This part is the upright face of a small sun tracker. It holds a solar panel and two light sensors, and turns with a gearbox about an upright axis.

Datum: the middle of its lower front edge, 11 mm in front of the axis and 10.5 mm below the gearbox's top. Measure up the face, which leans back 10°.

- The face straddles the gearbox nose, 22.5 mm wide, and is held there.
- Panel: Ø77, 19 g, centred 1.5 mm right and 56.5 mm up.
- Sensors: Ø5.6, at 48.5 mm either side and 48 mm up, looking 15° outward. Each has two Ø0.5 leads, 3.4 mm apart one above the other, which must reach the back.
- Light shields stand at 43 mm either side.
- A fixed part behind leaves 4.2 mm, measured back from the front face. Two switches on top of the gearbox, which turn with the face, leave 3.7 mm.

Everything must turn within 75 mm of the axis and rise no more than 115 mm. The drive is weak, so keep it light. Indoor use; 1,000 a year.

Low weight and a plain flat shape point to 3 mm card: about 24 g, with 1.2 mm left to the fixed part behind and 0.7 mm to the switches.

The face is 123 x 97 mm. Its top is 2 mm above the panel, and its sides, at 64 mm left and 59 mm right, leave room for glue round the sensors. The farther corner sweeps a radius of about 65 mm.

A notch of 23 x 11.3 mm fits over the gearbox with 0.25 mm at each side. Because the card leans, the gap above the gearbox runs from 0.6 mm at the front to 0.1 mm at the back. Glue fills it.

One Ø4.4 hole per sensor takes both leads, which span 3.9 mm. The leads slope inward at 15°, so the holes sit at 47.9 mm, 0.6 mm inside the sensors' centres.

A steel-rule die cuts outline, notch and holes in one stroke, so they always agree.

CAD program (build123d, mm):

```python
"""Card. Its front is z = 0."""

from build123d import *

BOARD = 3
BOARD_CORNER = 0.5
CARD_LEFT, CARD_RIGHT, CARD_H = -64, 59, 97
NOTCH_W, NOTCH_H = 23, 11.3
SENSOR_X, SENSOR_UP = 48.5, 48
SENSOR_HOLE, SENSOR_HOLE_X = 4.4, SENSOR_X - 0.6  # takes both leads


def pair(x, y, z=0):
    return (-x, y, z), (x, y, z)


def card_outline():
    half = NOTCH_W / 2
    return [(CARD_LEFT, 0), (-half, 0), (-half, NOTCH_H), (half, NOTCH_H), (half, 0), (CARD_RIGHT, 0), (CARD_RIGHT, CARD_H), (CARD_LEFT, CARD_H)]


with BuildPart() as card:
    with BuildSketch() as plan:
        Polygon(*card_outline(), align=None)
        fillet(plan.vertices(), BOARD_CORNER)
        with Locations(*pair(SENSOR_HOLE_X, SENSOR_UP)):
            Circle(SENSOR_HOLE / 2, mode=Mode.SUBTRACT)
    extrude(amount=-BOARD)

result = card.part
```
